This is the gear that people see turning on the toy's flank, so its motion should be plain from a distance, and it should be light. It also has to keep the small driving gear from creeping off its plug.

Datum: the collar of its pin, z outward, in mm. The pin enters with a hexagon of 4.4 across flats, 3.6 long; a child parts them with up to 35 N. The driving gear has 12 teeth, module 1, 20°, shift +0.3. It lies 18.55 away, from z -2.3 to 1.7, and turns twice as fast as ours. Leave it 0.8 endwise.

Behind us the pin's boss, 7.3 in diameter, reaches up to z -1.15 from the body's flank at -3.6. In front a crank passes over at z 5.1, and beside us it keeps outside a radius of 14.1.

A blocked gear sees 15.6 mN·m. Two per toy, 200,000 a year.

Half speed means 24 teeth. To hold the driving gear I put a flange over its face, 1 mm thick and 13.6 in radius. That overlaps the small gear's tips by more than 2 mm, keeps 0.5 inside the crank's path and leaves 0.9 above the small gear.

The teeth start at z -1.6 to get 3.3 mm of mesh, which is lower than the end of the pin's boss. So the gear is hollow toward the body, and the boss stands inside it. The hollow also leaves an even rim of about 1.35 mm under the teeth.

Five windows between the hub and the rim make the turning visible and save weight. The spokes are about 2 mm wide and 2.8 deep, ample for 1.3 N at the teeth. The hub is as long as the pin's hexagon and grips it on three ribs, so it can be parted by hand.

Acetal, moulded with the parting under the flange, needs no slide.

The model, in CadQuery:

```python
"""Large gear, z outward from the inner end of its teeth; the pin's collar, the brief's datum, is at z = 1.6 here.

GEAR_FACE, LARGE_Z and LARGE_SEAT count from the toy's middle plane.
"""

import math
import cadquery as cq

DRAFT, RIB_DRAFT = 1.0, 0.6
GRIP = 0.03  # the kit's push fits are so much tight: 15 to 35 N on or off, so that hands part them for its other builds
RIB, RIB_HEIGHT, SOCKET_CORNER = 1.6, 0.06, 0.4  # a socket grips on ribs only, and its round corners stay clear
LEAD = 0.3  # lead-in chamfers
HEX, HEX_LENGTH = 4.4, 3.6  # the kit's hexagon plug, across flats, and its length
PRESSURE_ANGLE = math.radians(20)
MODULE, SHIFT, BACKLASH = 1.0, 0.3, 0.1
LARGE_TEETH = 24
GEAR_FACE, FLANGE = 21.6, 1.0  # outer face of the flanged gears
LARGE_R, LARGE_WIDTH, WINDOW_R, SPOKE, SPOKES = 13.6, 5.2, (4.3, 8.3), 2.1, 5
SPOKE_DEPTH, LARGE_RIM = 2.8, 1.3  # the large gear is hollow toward the body


def polar(origin, distance, angle):
    return (origin[0] + distance * math.cos(math.radians(angle)), origin[1] + distance * math.sin(math.radians(angle)))


LARGE_Z = GEAR_FACE - LARGE_WIDTH
LARGE_SEAT = GEAR_FACE - HEX_LENGTH  # where the pin's collar meets the large gear's hub


def gear_outline(module, teeth, shift, backlash, first_tooth=0.0):
    """Involute spur teeth, pressure angle 20 degrees."""
    pitch = module * teeth / 2
    base, root, tip = pitch * math.cos(PRESSURE_ANGLE), pitch - module * (1.25 - shift), pitch + module * (1 + shift)

    def flank(r, side, tooth):
        roll = math.acos(min(base / r, 1))
        half = (math.pi / 2 + 2 * shift * math.tan(PRESSURE_ANGLE) - backlash / module) / teeth
        angle = math.degrees(half + math.tan(PRESSURE_ANGLE) - PRESSURE_ANGLE - math.tan(roll) + roll)
        return polar((0, 0), r, tooth + side * angle)

    foot = max(base, root - 0.05)
    middle = 0.6 * foot + 0.4 * tip
    step = 360 / teeth
    outline = cq.Workplane("XY").moveTo(*flank(root, -1, first_tooth))
    for i in range(teeth):
        tooth = first_tooth + i * step
        outline = (
            outline.lineTo(*flank(foot, -1, tooth))
            .threePointArc(flank(middle, -1, tooth), flank(tip, -1, tooth))
            .lineTo(*flank(tip, 1, tooth))
            .threePointArc(flank(middle, 1, tooth), flank(foot, 1, tooth))
            .lineTo(*flank(root, 1, tooth))
            .threePointArc(polar((0, 0), root, tooth + step / 2), flank(root, -1, tooth + step))
        )
    return outline.close()


def hexagon(flats):
    """A hexagon of that width across flats, corners on X."""
    return cq.Workplane("XY").polygon(6, flats / math.cos(math.radians(30)))


def hex_socket(depth=HEX_LENGTH + 0.3):
    """The room of the kit's hexagon socket, from its mouth at z = 0 along +Z, corners on X; every other flat has a rib."""
    room = (
        hexagon(HEX + 2 * RIB_HEIGHT - 2 * SOCKET_CORNER)
        .offset2D(SOCKET_CORNER)
        .extrude(depth, taper=RIB_DRAFT)
    )
    ribs = cq.Workplane("XY").polarArray(HEX / 2, 90, 360, 3).box(1, RIB, depth, centered=(True, True, False))
    grip = hexagon(HEX - GRIP).extrude(depth, taper=RIB_DRAFT)
    lead = hexagon(HEX + 2 * LEAD).extrude(2 * LEAD, taper=45)
    return room.cut(ribs).union(grip).union(lead)


def post(radius, root_z, tip_z, draft=RIB_DRAFT):
    """A drafted round post with that radius at its tip."""
    height = abs(tip_z - root_z)
    radii = (radius + height * math.tan(math.radians(draft)), radius)
    if tip_z < root_z:
        radii = radii[::-1]
    return cq.Workplane(obj=cq.Solid.makeCone(*radii, height, cq.Vector(0, 0, min(root_z, tip_z))))


# toothed wheel with its flange
gear = (
    gear_outline(MODULE, LARGE_TEETH, SHIFT, BACKLASH, first_tooth=180 / LARGE_TEETH)
    .extrude(LARGE_WIDTH - FLANGE)
    .union(post(LARGE_R, LARGE_WIDTH - FLANGE, LARGE_WIDTH, DRAFT))
    .faces(">Z")
    .edges()
    .fillet(0.4)
)

# windows between the spokes
step = 360 / SPOKES
inner, outer = (math.degrees(math.asin((SPOKE - 0.2) / 2 / r)) for r in WINDOW_R)
window = (
    cq.Workplane("XY")
    .moveTo(*polar((0, 0), WINDOW_R[0], inner))
    .lineTo(*polar((0, 0), WINDOW_R[1], outer))
    .threePointArc(polar((0, 0), WINDOW_R[1], step / 2), polar((0, 0), WINDOW_R[1], step - outer))
    .lineTo(*polar((0, 0), WINDOW_R[0], step - inner))
    .threePointArc(polar((0, 0), WINDOW_R[0], step / 2), polar((0, 0), WINDOW_R[0], inner))
    .close()
    .extrude(LARGE_WIDTH, taper=DRAFT)
)
for i in range(SPOKES):
    gear = gear.cut(window.rotate((0, 0, 0), (0, 0, 1), i * step))

# hollow, hub and socket
hollow = (
    cq.Workplane("XY")
    .circle(MODULE * (LARGE_TEETH / 2 - 1) - LARGE_RIM)
    .extrude(LARGE_WIDTH - SPOKE_DEPTH, taper=DRAFT)
)
gear = (
    gear.cut(hollow)
    .union(post(WINDOW_R[0] - 0.1, LARGE_WIDTH - SPOKE_DEPTH, LARGE_SEAT - LARGE_Z, DRAFT))
    .cut(hex_socket().translate((0, 0, LARGE_SEAT - LARGE_Z)))
)

result = gear
```
